- Holds two air grippers under a robot's tool adapter, spread in a V so that one works while the other stays clear.
- Datum: centre of the adapter's lower face, z pointing down; the V lies in the x–z plane.
- Adapter: two M5 threads at x ±5, screwed from below; two 4 mm dowels at y ±7, standing 5 mm out.
- Grippers: mounting faces 27.6 x 42 mm, the long side along y. Their centres are at x ±27, z 33, facing outward and down at 45°. Each has two M5 threads at y ±16, screwed from behind, and two 4 mm dowel holes 8 mm either side of its centre, across y.
- Screw heads are 8.5 mm wide and need a straight way in for a key.
- Worst load: 49 N in any direction at x 80, z 90.
- Coolant splashes. Make 5,000 a year.

Seen along y, the bracket has one outline throughout, so I extrude that section in 6061-T6, saw it to length and mill its sides. At 5,000 a year this beats cutting a block away.

The section is a 6 mm bridge on two 8 mm legs, each ending in an 8 mm pad at 45°. The legs stand 23 mm apart, so a key reaches the two bridge screws from below. Bridge and legs are milled to 22 mm wide while the pads keep 42 mm. This frees the backs of the pads, where the gripper screws' heads clear the legs by 0.75 mm.

The weakest section is the bridge at a screw hole, where 16.5 x 6 mm is left about 115 mm from the load: 5.6 N m, or 57 MPa, far below the alloy's yield. Dowels place every face, so a gripper can be changed without teaching the robot again. Their holes in the pads are reamed 6 mm deep. Black anodising guards against coolant.

CAD program (build123d, mm):

```python
"""Gripper bracket. The origin lies 12 mm above the centre of the adapter's lower face, and z points up."""

import functools
import math
from build123d import *

DOWEL_PRESS = 0.02
ADAPTER_T = 12
V_AT, V_ANGLE, V_PAD, V_LEG, V_BRIDGE, V_WAIST, V_ROOT = (27, -45), 45, 8, 8, 6, 22, 2  # V_AT: the middle of a gripper's mounting face
BRIDGE_SCREW_X, BRIDGE_DOWEL_Y, TOOLING_DOWEL, GRIPPER_DOWEL_X = 5, 7, (4, 10), 8
GRIPPER = (27.6, 42, 54)
GRIPPER_HOLES = 32
METRIC = {2: (0.4, 2.4, 3.8, 1.5), 2.5: (0.45, 2.9, 4.5, 2), 3: (0.5, 3.4, 5.5, 2.5), 4: (0.7, 4.5, 7, 3), 5: (0.8, 5.5, 8.5, 4), 6: (1, 6.6, 10, 5)}


def tan(angle):
    return math.tan(math.radians(angle))


def polar(r, angle):
    return r * math.cos(math.radians(angle)), r * math.sin(math.radians(angle))


def circle(r, angles, z=0, flip=False):
    """Places on a bolt circle, their z up, or down if flipped."""
    return [Pos(*polar(r, a), z) * Rot(180 * flip, 0, 0) for a in angles]


def outline(corners):
    """A closed outline as steps (x, y, radius of the arc that leads there, + to the left). A corner's third number is its radius, or if negative its chamfer."""
    steps = []
    for before, corner, after in zip(corners[-1:] + corners[:-1], corners, corners[1:] + corners[:1]):
        at, size = Vector(*corner[:2]), corner[2] if len(corner) > 2 else 0
        if not size:
            steps.append((at.X, at.Y, 0))
            continue
        back, on = ((Vector(*p[:2]) - at).normalized() for p in (before, after))
        leg = -size if size < 0 else size / tan(back.get_angle(on) / 2)
        a, b = at + back * leg, at + on * leg
        steps += [(a.X, a.Y, 0), (b.X, b.Y, math.copysign(size, on.cross(back).Z) if size > 0 else 0)]
    return steps


def section(corners, plane=Plane.XZ):
    steps = outline(corners)
    with BuildSketch(plane) as sketch:
        with BuildLine():
            for a, b in zip(steps[-1:] + steps[:-1], steps):
                if b[2]:
                    RadiusArc(a[:2], b[:2], -b[2])
                else:
                    Line(a[:2], b[:2])
        make_face()
    return sketch.sketch


def turned(corners):
    with BuildPart() as body:
        revolve(section(corners), Axis.Z)
    return body.part


def cut(feature, places=(Pos(),)):
    with Locations(*places):
        add(feature, mode=Mode.SUBTRACT)


def point_length(d):
    return d / 2 / tan(70)


@functools.cache
def drilled(d, depth):
    return turned([(0, 0), (d / 2, 0), (d / 2, -depth), (0, -depth - point_length(d))])


def bridge_screw_places(z):
    return circle(BRIDGE_SCREW_X, (0, 180), z, flip=True)


def bridge_dowel_places(flip=False):
    return circle(BRIDGE_DOWEL_Y, (90, 270), -ADAPTER_T, flip)


V_SEAT = Pos(V_AT[0], 0, V_AT[1]) * Rot(0, 180 - V_ANGLE, 0)  # a gripper's mounting face, z toward its jaws
V_SEATS = [V_SEAT, Rot(0, 0, 180) * V_SEAT]


def pad_corners():
    """Of the pad on +x: the low and high corner of its face, then the high and low corner of its back."""
    half = GRIPPER[0] / 2
    return [tuple((V_SEAT * Pos(x, 0, z)).position)[::2] for x, z in ((half, 0), (-half, 0), (-half, -V_PAD), (half, -V_PAD))]


def bracket_profile():
    """A bridge on two legs, each of which ends in a slanted pad."""
    low, high, back, (x, z) = pad_corners()
    half = [(x, -ADAPTER_T - V_BRIDGE, V_ROOT), (x, z, 1), (*low, 0.5), (*high, 0.5), (*back, 1), (x + V_LEG, z + V_LEG * tan(V_ANGLE), V_ROOT), (x + V_LEG, -ADAPTER_T, 0.5)]
    return half + [(-u, v, r) for u, v, r in half[::-1]]


def bracket_apex():
    """The height at which the planes of the pads' backs meet."""
    x, z = pad_corners()[3]
    return z - x * tan(V_ANGLE)


def gripper_screw_places():
    return [seat * at for seat in V_SEATS for at in circle(GRIPPER_HOLES / 2, (90, 270), -V_PAD, flip=True)]


def gripper_dowel_places():
    return [seat * at for seat in V_SEATS for at in circle(GRIPPER_DOWEL_X, (0, 180))]


with BuildPart() as bracket:
    extrude(section(bracket_profile()), GRIPPER[1] / 2, both=True)
    apex, reach = bracket_apex(), 60
    for side in (1, -1):  # bridge and legs are narrower than the pads, and leave room for the grippers' screws
        extrude(section([(0, apex), (reach, apex + reach * tan(V_ANGLE)), (-reach, apex + reach * tan(V_ANGLE))], Plane.XZ.offset(side * V_WAIST / 2)),
                GRIPPER[1], dir=(0, -side, 0), mode=Mode.SUBTRACT)
    cut(drilled(METRIC[5][1], V_PAD), gripper_screw_places())
    cut(drilled(METRIC[5][1], V_BRIDGE), bridge_screw_places(-ADAPTER_T - V_BRIDGE))
    cut(drilled(TOOLING_DOWEL[0] + DOWEL_PRESS, V_BRIDGE), bridge_dowel_places())
    cut(drilled(TOOLING_DOWEL[0] - 0.2, 6.6), gripper_dowel_places())  # drilled, then reamed
    cut(drilled(TOOLING_DOWEL[0] - DOWEL_PRESS, 6), gripper_dowel_places())

result = bracket.part
```
